A spring-applied motor brake squeezes its turning friction disc, which bears between 28 and 36.4 mm diameter, against this fixed plate with 145 N, and up to 0.95 N m of the torque ends here. Three M3 button-head screws on a 42 mm circle, 120° apart, hold it on 5 mm spacers level with the disc's face. A square hub, 18.1 mm over its rounded corners, turns through the middle; the housing round it is 52 mm in the bore, a circuit board's pins end 5.7 mm in front of the disc's face, and the yearly need is 5,000.

This is a flat washer with three holes, so it is pierced and blanked from DC01 strip. Both faces are ground afterwards, because the disc must bear all round and the plate sets one side of the brake's air gap.

Space in front is short. At 1.8 mm thick, with screw heads of 1.65 mm, the plate leaves over 2 mm to the circuit board.

The 19.5 mm bore clears the hub's corners by 0.7 mm a side and stays well inside the lining's 28 mm, so the lining is backed over its whole width. The outside is 50 mm: about 1 mm short of the housing all round, and enough to leave 2.25 mm of steel outside the 3.5 mm screw holes. The screws stand only 2.8 mm outside the lining's edge, which keeps the bending arm short.

The model, in build123d:

```python
"""Brake plate."""

from math import cos, radians, sin
from build123d import *

CLEARANCE = {2.5: 2.9, 3: 3.5, 4: 4.5, 6: 6.6}
BRAKE_CIRCLE = 42
BRAKE_PLATE = 1.8
BRAKE_PLATE_D = 50
BRAKE_PLATE_BORE = 19.5
BRAKE_SCREW = 3
BRAKE_SCREW_ANGLES, BRAKE_MOUNT_ANGLES, SPRING_ANGLES = (90, 210, 330), (30, 150, 270), range(0, 360, 60)


def polar(radius, angle):
    return radius * cos(radians(angle)), radius * sin(radians(angle))


BRAKE_SCREW_POINTS, BRAKE_MOUNT_POINTS, SPRING_POINTS = ([polar(BRAKE_CIRCLE / 2, angle) for angle in angles] for angles in (BRAKE_SCREW_ANGLES, BRAKE_MOUNT_ANGLES, SPRING_ANGLES))

with BuildPart() as plate:
    with BuildSketch():
        Circle(BRAKE_PLATE_D / 2)
        Circle(BRAKE_PLATE_BORE / 2, mode=Mode.SUBTRACT)
        with Locations(*BRAKE_SCREW_POINTS):
            Circle(CLEARANCE[BRAKE_SCREW] / 2, mode=Mode.SUBTRACT)
    extrude(amount=BRAKE_PLATE)

result = plate.part
```
